- Throws a picture from a toy's throat on the floor, at least 60 mm across.
- Datum: the lens seat in the projector tube, on the optical axis, which points straight down.
- Film: 7.9 mm above the seat, 3.6 mm of it visible, lit from behind by a white LED.
- Floor: 195 mm below the seat.
- Tube: 5.84 mm bore, 2.8 mm deep from the seat to its lower end; the seat's opening is 4.4 mm.
- Seen from outside, the opening should look amber.
- The lens must not stand out of the tube, where fingers and floor would scratch it.
- 100,000 a year, for a cheap toy.

The film is about 9.4 mm from the lens's principal plane and the floor about 192 mm away, so the focal length must be close to 9 mm. Acrylic has an index of 1.49. One curved face of 4.4 mm radius gives 4.4 / 0.49 = 9.0 mm, and the other face can be flat. The flat lies on the seat and squares the lens up.

For rays near the axis the sharpest image falls about 7 mm above the floor. With a 4.4 mm opening that alone blurs a point by 4.4 × 7 / 185 = 0.2 mm, which nobody sees. A spherical face does far worse. Through it, a ray from the middle of the film through the edge of the opening leaves the lens 2.5 mm from the axis, leaning inward by 2.9° instead of 0.7°, and lands 193 × tan 2.9° − 2.5 = 7 mm beyond the axis. A point can so spread to 14 mm, a fifth of the picture. The curved face is therefore an ellipsoid with the same 4.4 mm radius at its middle and a conic constant of −0.6, from which that ray lands 0.1 mm off. This sharpens the middle, not the rim: from a point 1.8 mm out on the film, rays through the two edges of the opening still land 35.5 and 43.3 mm from the axis, a smear of about 8 mm. The film's fine lines must therefore stay near its middle. Magnification is about 20, so the picture is some 70 mm across.

Tinted acrylic is moulded between polished inserts and needs no finishing. The ellipsoid's insert is diamond-turned in nickel plating, as lapping gives only spheres. The lens is 5.8 mm across, 1.3 mm thick at the edge and 2.3 mm in all, so it stays 0.5 mm inside the tube. A flat on the rim, 0.5 mm deep, leaves room for the gate's stub.

The part in CadQuery (millimetres):

```python
"""Projector lens. Plano-convex, 9 mm focal length; its flat is z = 0."""

import math
import cadquery as cq

VESTIGE = 0.5  # what a trimmed gate may stand proud; a flat or a pocket makes room for it
LENS_D = 5.8
LENS_R = 4.4
LENS_CONIC = -0.6  # an ellipsoid with that radius at its middle; a sphere would spread a point to 14 mm on the floor

long, across = LENS_R / (1 + LENS_CONIC), LENS_R / math.sqrt(1 + LENS_CONIC)  # the ellipsoid's half axes
sag, edge = long - long * math.sqrt(1 - (LENS_D / 2 / across) ** 2), 1.29

profile = (
    cq.Sketch()
    .push([(0, long - edge - sag)])
    .ellipse(across, long)
    .reset()
    .push([(LENS_D / 4, -edge - sag / 2)])
    .rect(LENS_D / 2, 2 * edge + sag, mode="i")
    .reset()
)
lens = cq.Workplane("XZ").placeSketch(profile).revolve(360, (0, 0, 0), (0, 1, 0))

gate = (
    cq.Workplane("YZ")
    .workplane(offset=LENS_D / 2 - VESTIGE)
    .rect(2 * LENS_D, 2 * LENS_D)
    .extrude(LENS_D)
)
lens = lens.cut(gate)  # the gate's flat

result = lens
```
